The tail of a rocker swings up and down above a robot's floor plate. A rubber buffer must stop it on the way up, and this part holds that buffer over the tail.

Heights are from the floor plate's top, lengths from the buffer's axis.
- The tail is 18 mm wide and lies between 28.3 and 48.3 mm at rest. It must touch the buffer after rising 13.3 mm, and may rise 18.7 mm in all.
- The buffer is 20 mm across and 15 mm tall, with an M6 stud 6 mm long.
- The floor plate is 5 mm thick. It has two holes, countersunk from below for M5 screws, 42 mm apart across the tail.
- The part is lowered over the tail after the rocker is in.
- Neighbouring parts stand 13 mm ahead of the axis and 15 mm behind it.
- The buffer pushes up with 2 kN at worst.
- 2,000 a year, indoors, some wet dirt.

The tail is already in place when this part is fitted, so it is an arch open at the bottom. Its bar lies 76.6 mm above the floor plate: 48.3 + 13.3 + 15. The gap between the legs is 28 mm, which leaves the 18 mm tail 5 mm on each side.

It is laser cut from 20 mm plate of 6061-T6, the same depth as the buffer's diameter, and fits between its two neighbours. One flat profile needs no welding or bending. The bar is 14 mm deep and tapped M6 for the buffer. Under 2 kN it sees 2,000 × 28 / 4 = 14 Nm, about 31 MPa beside the tapped hole.

The 14 mm legs have room for M5 threads 14 mm deep. The buffer's push pulls on these screws with 1 kN each, and the long threads suit aluminium. The upper corners are cut off by 8 mm.

CAD program (build123d, mm):

```python
"""Buffer yoke."""

import math
from functools import cache
from build123d import *

CUT = Mode.SUBTRACT
PLAN = Plane.XY
FRONT = Plane.XZ


def tan(degrees):
    return math.tan(math.radians(degrees))


def both_sides(points):
    """The points, then their mirror images in reverse, so that half an outline gives the whole."""
    return [*points, *((-x, y) for x, y in reversed(points))]


PITCH = {3: 0.5, 4: 0.7, 5: 0.8, 6: 1, 8: 1.25, 12: 1.75}
FLOOR_Z = 30
ROCKER_Y = -195
ROCKER_TAIL = 20
BUFFER_H = 15
BUFFER_Y = 110
FREE_SWING = 2.5
BUFFER_GAP = round((BUFFER_Y - ROCKER_Y) * tan(FREE_SWING), 1)
TAIL_Z = FLOOR_Z + BUFFER_H + BUFFER_GAP
YOKE_Z, YOKE_GAP, YOKE_BAR, YOKE_T = TAIL_Z + ROCKER_TAIL + BUFFER_GAP + BUFFER_H, 28, 14, 20
YOKE_FEET, YOKE_TAP = both_sides([((YOKE_GAP + YOKE_BAR) / 2, 0)]), 14


def prism(sketch, start, end, on=PLAN, mode=Mode.ADD, taper=0):
    extrude(on.offset(start) * sketch, abs(end - start), dir=on.z_dir * (1 if end > start else -1), taper=taper, mode=mode)


def boss(d, start, end, at=((0, 0),), on=PLAN, mode=Mode.ADD):
    with Locations([on.location * Pos(x, y, (start + end) / 2) for x, y in at]):
        Cylinder(d / 2, abs(end - start), mode=mode)


def holes(d, start, end, at=((0, 0),), on=PLAN):
    boss(d, start, end, at, on, CUT)


def turned(profile, at=((0, 0),), on=PLAN, mode=Mode.ADD):
    """A revolved profile of (diameter, height) points."""
    solid = revolve(FRONT * outline([(d / 2, z) for d, z in profile]), Axis.Z, mode=Mode.PRIVATE)
    with Locations([on.location * Pos(x, y) for x, y in at]):
        add(solid, mode=mode)


def blind_taps(d, mouth, end, at=((0, 0),), on=PLAN):
    """Threads from mouth to end, drilled three pitches deeper."""
    way, core = math.copysign(1, end - mouth), d - PITCH[d]
    floor = end + way * 3 * PITCH[d]
    turned([(0, mouth), (d, mouth), (d, end), (core, end), (core, floor), (0, floor + way * 0.3 * core)], at, on, CUT)


def outline(points, radius=0):
    if sum(a[0] * b[1] - a[1] * b[0] for a, b in zip(points, [*points[1:], points[0]])) < 0:
        points = points[::-1]
    with BuildSketch() as sketch:
        Polygon(*points, align=None)
        if radius:
            fillet(sketch.vertices(), radius)
    return sketch.sketch


def oblong(width, height, radius, at=((0, 0),)):
    with BuildSketch() as sketch:
        with Locations(*at):
            if 2 * radius < min(width, height):
                RectangleRounded(width, height, radius)
            else:
                SlotOverall(max(width, height), min(width, height), rotation=90 * (height > width))
    return sketch.sketch


@cache
def make_buffer_yoke():
    """Stands over a rocker's tail; the bump buffer hangs from it. The floor plate's top is at z = 30."""
    half, top = YOKE_GAP / 2 + YOKE_BAR, YOKE_Z + YOKE_BAR
    with BuildPart() as piece:
        prism(outline(both_sides([(half, FLOOR_Z), (half, top - 8), (half - 8, top)])), -YOKE_T / 2, YOKE_T / 2, FRONT)
        prism(oblong(YOKE_GAP, 2 * (YOKE_Z - FLOOR_Z), 3, [(0, FLOOR_Z)]), -YOKE_T / 2, YOKE_T / 2, FRONT, CUT)
        holes(6, YOKE_Z, top)
        blind_taps(5, FLOOR_Z, FLOOR_Z + YOKE_TAP, YOKE_FEET)
    return piece.part


result = make_buffer_yoke()
```
